A memory card and a USB socket sit behind an opening in the side of a drone's plastic hull, and something must keep rain and dust out while it flies, yet come away by hand. The opening is 28 x 7 mm with 2 mm corners, runs horizontally through a wall 1.5 mm thick that leans 19 degrees from upright, and narrows inward by 1 degree a side. It is opened often, in the cold as well as at 40 °C, and 3,000 are needed a year.

It has to seal, snap in and survive many openings in heat and cold, so I make it in one piece of compression-moulded silicone.

The neck follows the opening's taper and is 0.04 mm larger all round, a light squeeze that seals at room temperature but not in the cold. Silicone shrinks about 0.0002 per °C more than the hull's plastic, so over 28 mm the 0.08 mm is gone some 14 °C below room temperature, and a moulding that comes out 0.1 mm short never has it. So the neck is 1.3 mm long, 0.2 mm less than the wall is thick: the bead pulls the flange onto the wall, and the seal is there. Cold doesn't loosen it, as the neck shrinks more than the wall. Behind the wall a bead 0.6 mm thick stands 0.45 mm proud and holds the bung in. Outside, a flange 1 mm thick overlaps the opening by 0.8 mm and stops it from being pushed through. All three are cut parallel to the leaning wall, so the flange lies flat on it. That alone would leave nothing to pull: a fingernail would have only the 0.8 mm overlap to get under. So the flange runs on at its rear end as a tab 8 mm long, about 7 mm wide and 1 mm thick. The bead doesn't hold the tab down, so a fingernail lifts its end, and finger and thumb can grip it.

A solid plug would be stiff to squeeze through. I hollow it from behind, which leaves a rim about 1.3 mm thick that folds inward as the bead passes. The mould parts under the flange.

CAD program (FreeCAD, mm):

```python
"""Port bung."""

import math

import FreeCAD as App
import Part
from FreeCAD import Vector

WALL = 1.5  # moulded shells
DRAFT = 1
WAIST_X = 52
FLANK = (WAIST_X, 0, 69, 0, 19)
PORT_Y, PORT_Z, PORT_W, PORT_H = -15.5, 74.3, 28, 7  # for the memory card and the USB plug
NECK_L = WALL - 0.2  # shorter than the wall is thick, so that the bead pulls the flange onto it
TAB_L = 8  # beyond the flange


def facet(x, y, z, heading, rise):
    """The frame of a hull facet, with its x axis pointing outwards."""
    return App.Placement(Vector(x, y, z), App.Rotation(Vector(0, 0, 1), heading) * App.Rotation(Vector(0, 1, 0), -rise))


def rounded_rectangle(width, height, radius, z):
    x, y = width / 2 - radius, height / 2 - radius
    centres = [(x, y), (-x, y), (-x, -y), (x, -y)]
    arcs = [Part.makeCircle(radius, Vector(cx, cy, z), Vector(0, 0, 1), 90 * i, 90 * (i + 1))
            for i, (cx, cy) in enumerate(centres)]
    edges = []
    for i, arc in enumerate(arcs):
        following = arcs[(i + 1) % 4]
        edges += [arc, Part.makeLine(arc.Vertexes[-1].Point, following.Vertexes[0].Point)]
    return Part.Wire(edges)


def port_plug(start, end, grow=0):
    """The service port's outline along x, drafted for its slide, between two depths outside the flank."""
    length = 9
    inset = length * math.tan(math.radians(DRAFT))
    width, height, radius = PORT_W + 2 * grow, PORT_H + 2 * grow, 2 + grow
    outer = rounded_rectangle(width, height, radius, WAIST_X + 2)
    inner = rounded_rectangle(width - 2 * inset, height - 2 * inset, radius - inset, WAIST_X + 2 - length)
    plug = Part.makeLoft([inner, outer], True, True)
    # the outline's x, y and z become y, z and x
    plug.Placement = App.Placement(Vector(0, PORT_Y, PORT_Z), App.Rotation(Vector(1, 1, 1), 120))
    slab = Part.makeBox(end - start, 80, 40, Vector(start, -60, -20))
    slab.Placement = facet(*FLANK)
    return plug.common(slab)


def make_port_bung():
    flange = port_plug(0, 1, 0.8)
    neck = port_plug(-NECK_L, 0, 0.04)  # sealing neck
    bead = port_plug(-NECK_L - 0.6, -NECK_L, 0.45)  # behind the wall
    tab = port_plug(0, 1).translated(Vector(0, 0.8 + TAB_L, 0))  # pull tab, at the flange's rear end
    bung = flange.multiFuse([neck, bead, tab]).removeSplitter()
    return bung.cut(port_plug(-WALL - 1, -0.4, -1.3)).removeSplitter()


result = make_port_bung()
Part.show(result)
```
